Six legs of a telescope mirror positioner stand on one datum inside a welded aluminium drum. Design that datum.

Origin: drum axis, seating plane. At each of three nodes, 120° apart, x runs across and r outward. A flat steel leg block bears there, with M16 screws at x ±130, r 455 and 503, and 12 mm dowels at x ±88, r 433. Leg screws leave downward through 17 mm openings: six on a 76 mm circle about x ±61, r 495, the first 54.5° inward from x, mirrored.

Cable clamps need M6 at r 301 and 399, at ±42°, ±116° and ±152° from the front node. The rear connector plate needs M6 at x ±40 and ±110, r 510.

The shelf below, 820 mm bore, lies 21 mm under the plane and is uneven. Entry is through a 1,130 mm bore. Each leg pushes or pulls 27 kN. Outdoors; one a year.

All six legs take their position from this piece, so it is never welded. It is a laser-cut ring of 5052 plate, which expands with the aluminium drum. Its whole top is faced in one set-up. The holes then follow in a jig.

At 1,114 mm outside it passes the 1,130 mm entry with 8 mm a side. The bore is 560 mm, well inside the shelf's, because the inner cable clamp threads sit at r 301.

It is 18 mm thick, which leaves 3 mm over the shelf for poured resin that takes up the unevenness. Six M10 threads on a 960 mm circle hold levelling screws that stand on the shelf until the resin sets.

The M16 holes are 17.5 mm, because the dowels do the locating. These are pressed into reamed holes. Four M16 at 60 kN clamp each node with 240 kN, against 54 kN from its two legs.

The model, in FreeCAD:

```python
"""Floor ring. Its underside lies at z = 0, so the seating plane is at z = 18; the front node is at -y."""

import math
import FreeCAD as App
import Part
from FreeCAD import Vector

CLEAR = {3: 3.4, 4: 4.5, 5: 5.5, 6: 6.6, 8: 9, 10: 11, 16: 17.5}  # ISO 273 medium
PRESS = 0.03  # grip of a reamed hole on its dowel


def polar(r, angle):
    return r * math.cos(math.radians(angle)), r * math.sin(math.radians(angle))


def circle_of(count, d, start=0):
    return [polar(d / 2, start + 360 * k / count) for k in range(count)]


def both_sides(*spots):
    return [(side * x, y) for x, y in spots for side in (-1, 1)]


def turned_by(spots, angles):
    turned = []
    for a in angles:
        rotation = App.Rotation(Vector(0, 0, 1), a)
        for x, y in spots:
            p = rotation.multVec(Vector(x, y, 0))
            turned.append((p.x, p.y))
    return turned


LOWER_NODES, UPPER_NODES = (0, 120, 240), (60, 180, 300)
FOOT_SPREAD = 61
FOOT_RADIUS = 495
HEAD_SPREAD, HEAD_RADIUS = 68, 536
LEG_RUN = Vector(*turned_by([(-HEAD_SPREAD, -HEAD_RADIUS)], UPPER_NODES)[0], 0) - Vector(FOOT_SPREAD, -FOOT_RADIUS, 0)
FOOT_TURN = math.degrees(math.atan2(LEG_RUN.y, LEG_RUN.x))  # a leg's direction from x, seen from above; its screw circle is turned to suit
YOKE_SCREWS = circle_of(6, 76)
YOKE_ACCESS_D = 17
FLOOR_T = 18
FLOOR_D = 1114
FLOOR_BORE = 560
LEVEL_SCREW, LEVEL_SPOTS = (10, 20), circle_of(6, 960)
LOWER_BLOCK_BOLTS = both_sides((130, -8), (130, 40))
LOWER_BLOCK_DOWELS = both_sides((88, 62))
DOWEL_D = 12
DOWEL_PRESS_D = DOWEL_D - PRESS
FOOT_SEATS = both_sides((FOOT_SPREAD, 0))


def yoke_screws(seats, turn):
    return [(x + u, y + v) for x, y in seats for u, v in turned_by(YOKE_SCREWS, [90 + math.copysign(turn, x)])]


def on_floor(spots):
    """Spots of a lower node block, at each of the three nodes."""
    return turned_by([(x, y - FOOT_RADIUS) for x, y in spots], LOWER_NODES)


FOOT_SCREWS = yoke_screws(FOOT_SEATS, FOOT_TURN)
CLEAT_RADIUS = 350
CLEAT_ANGLES = (42, 116, 152)
CLEAT_SCREWS = both_sides((49, 0))
CLEAT_TURNS = [side * a for a in CLEAT_ANGLES for side in (-1, 1)]
PANEL_RADIUS = 470
PANEL_SCREWS = both_sides((40, -40), (110, -40))
FLOOR_HOLES = [  # spots, diameter
    (on_floor(LOWER_BLOCK_BOLTS), CLEAR[16]),
    (on_floor(FOOT_SCREWS), YOKE_ACCESS_D),
    (on_floor(LOWER_BLOCK_DOWELS), DOWEL_PRESS_D),  # reamed
    (LEVEL_SPOTS, LEVEL_SCREW[0]),  # tapped
    (turned_by([(0, x - CLEAT_RADIUS) for x, _ in CLEAT_SCREWS], CLEAT_TURNS)
     + turned_by([(x, y - PANEL_RADIUS) for x, y in PANEL_SCREWS], [180]), 6),  # tapped
]


def plate_ring(d, bore, thickness, holes):
    ring = Part.makeCylinder(d / 2, thickness).cut(Part.makeCylinder(bore / 2, thickness))
    drills = [Part.makeCylinder(hole_d / 2, thickness, Vector(x, y, 0)) for spots, hole_d in holes for x, y in spots]
    return ring.cut(drills)


result = plate_ring(FLOOR_D, FLOOR_BORE, FLOOR_T, FLOOR_HOLES)
Part.show(result)
```
